- Insulating seat for the two charging contacts on a robot's back. Dock pins press on each with 10 N and pass 5 A at 24 V.
- All positions from the seat's centre.
- Contacts: metal bars 80 × 12 × 3 with round ends, lying level, 12 above and 12 below.
- Each bar is held from inside the body by M3 screws 25 left and right, and has a lead at its middle through a 6 mm hole in the body.
- The body's flat here is 126 wide and ends 31 above the centre. It lies 4 mm deeper than the skin around it, and the contacts must stand out beyond that skin.
- A switch's rim begins 38 below.
- A 10 mm hole in the flat, at the centre, must be covered.
- Wiped with damp cloths; 3,000 a year.

The bars are 3 mm thick and must clear 4 mm, so the base under them is 2 mm: the contact faces end 5 mm off the flat, 1 mm beyond the skin.

Around each bar runs a rim 1.5 mm high, with 0.3 mm of play. It locates the bar and stops it turning, yet leaves it 1.5 mm proud for the pins. Between the bars lie 12 mm of plastic and two rims, which keeps a damp film from joining them easily.

The plate is 96 × 50 mm with 8 mm corners. It covers the hole in the body and stays 13 mm clear of the switch. The contacts' own screws clamp it, through 3.4 mm holes, so it needs no fixings.

I choose a flame-retardant PC-ABS because a poor contact at 5 A can get hot. Moulding gives rims and holes in one shot, with 2° of draft on the plate's edge.

The model, in CadQuery:

```python
"""Contact block."""

import cadquery as cq

CONTACT_PITCH = 24
CONTACT_HOLES = 50
SIDES = (-1, 1)


def grid(dx, dy, x=0, y=0):
    return [(x + i * dx / 2, y + j * dy / 2) for i in SIDES for j in SIDES]


centres = [(0, s * CONTACT_PITCH / 2) for s in SIDES]

outline = cq.Sketch().rect(96, 50).vertices().fillet(8)
pad = cq.Workplane("XY").placeSketch(outline).extrude(2, taper=2)

rims = (
    cq.Workplane("XY", origin=(0, 0, 2))
    .pushPoints(centres)
    .slot2D(85, 17)
    .pushPoints(centres)
    .slot2D(80.6, 12.6)
    .extrude(1.5)
)

pad = (
    pad.union(rims)
    .faces("<Z")
    .workplane(origin=(0, 0, 0))
    .pushPoints(grid(CONTACT_HOLES, CONTACT_PITCH))
    .hole(3.4)
    .pushPoints(centres)
    .hole(6)
)

result = pad
```
